A bronze nut pushes a rod along inside an aluminium tube. It needs a sliding part round it that guides it and stops it from turning with its screw.

From the nut's rear face: the nut is 38 mm in diameter and 48 mm long. Two opposed M8 set screws at 38 mm stand out of it to a radius of 22.8 mm and may drive your part. The tube's bore is 48 mm, with two opposed rails 10 mm wide whose inner faces lie at a radius of 22 mm, a quarter turn from the screws. At full stroke the next part begins at 53 mm.

The torque is 13 N m at peak thrust and up to 20 N m in a stall, which ends every run. Bending of the rod adds a side load of up to 4 kN. Travel is 320 mm at 13 mm/s, greased. We build 16,000 a year.

Sliding on aluminium for years with one greasing suggests acetal, and at this volume it is moulded. The sleeve is 46 mm long and 47.5 mm across, which leaves 0.5 mm in the bore. Two grooves of 10.3 mm straddle the rails. In a stall each rail takes about 20 N m / 46 mm = 435 N.

The torque comes in through the set screws, which stand in 8.1 mm holes. I put the parting plane through them, 38 mm from the nut's rear face. The sleeve tapers by 0.6° both ways from there, so it is widest, and its grooves tightest, exactly where the torque enters.

That draft is also the weak spot: the shoe bears in a narrow band, and its edge pressure in a stall has to be tested. So I leave the wall solid, and accept slow cooling in the mould. At the parting plane it is 4.6 mm thick and 2.6 mm under the grooves; the draft thins it to 3.9 mm and 1.8 mm at the rear end.

The model, in build123d:

```python
"""Nut shoe. Runs in the fixed tube, and takes the side load from the rod's bending. Its two grooves straddle the tube's rails and take the screw's torque, bearing in the plane of the set screws."""

import math
from build123d import *

DRAFT = 2
SEAT_DRAFT = 0.6
TUBE_D = 56
RAIL_W = 10
NUT_D = 38
NUT_L = 48
NUT_SET_Z = 38
SET_SCREW_D = 8
NUT_SHOE_D, NUT_SHOE_L, NUT_SHOE_PLAY, RAIL_PLAY = 47.5, 46, 0.25, 0.3
SHOE_WALL = 2.5


def tan(degrees):
    return math.tan(math.radians(degrees))


def drafted(d, height, draft=DRAFT):
    """A boss or a cored hole that stands on the current place, d across at its foot."""
    with BuildPart(mode=Mode.PRIVATE) as cone:
        Cone(d / 2, d / 2 - height * tan(draft), height, align=ON_FOOT)
    return cone.part


ON_FOOT = (Align.CENTER, Align.CENTER, Align.MIN)
NUT_SHOE_Z = (NUT_L - NUT_SHOE_L) / 2
SET_SHOE_HOLE_D = SET_SCREW_D + 0.1
SET_SIDES = [Rot(0, 0, turn) * Location(Plane.YZ) for turn in (0, 180)]
NUT_SHOE_HALVES = [(Pos(0, 0, NUT_SET_Z), NUT_SHOE_Z + NUT_SHOE_L - NUT_SET_Z), (Pos(0, 0, NUT_SET_Z) * Rot(180, 0, 0), NUT_SET_Z - NUT_SHOE_Z)]


def nut_shoe_half(length):
    """From the parting plane, where it is widest outside and narrowest in its bore and its grooves."""
    with BuildPart(mode=Mode.PRIVATE) as half:
        add(drafted(NUT_D + 2 * SHOE_WALL + 0.4, length, SEAT_DRAFT))
        with BuildSketch():
            Circle(NUT_SHOE_D / 2)
            Rectangle(RAIL_W + RAIL_PLAY, TUBE_D, mode=Mode.SUBTRACT)
        extrude(amount=length, taper=SEAT_DRAFT)
        add(drafted(NUT_D + NUT_SHOE_PLAY, length, -SEAT_DRAFT), mode=Mode.SUBTRACT)
    return half.part


with BuildPart() as shoe:
    for place, length in NUT_SHOE_HALVES:
        add(place * nut_shoe_half(length))
    with Locations(*[side * Pos(0, NUT_SET_Z, NUT_D / 2 - 1) for side in SET_SIDES]):
        add(drafted(SET_SHOE_HOLE_D, 6, -1), mode=Mode.SUBTRACT)

result = shoe.part
```
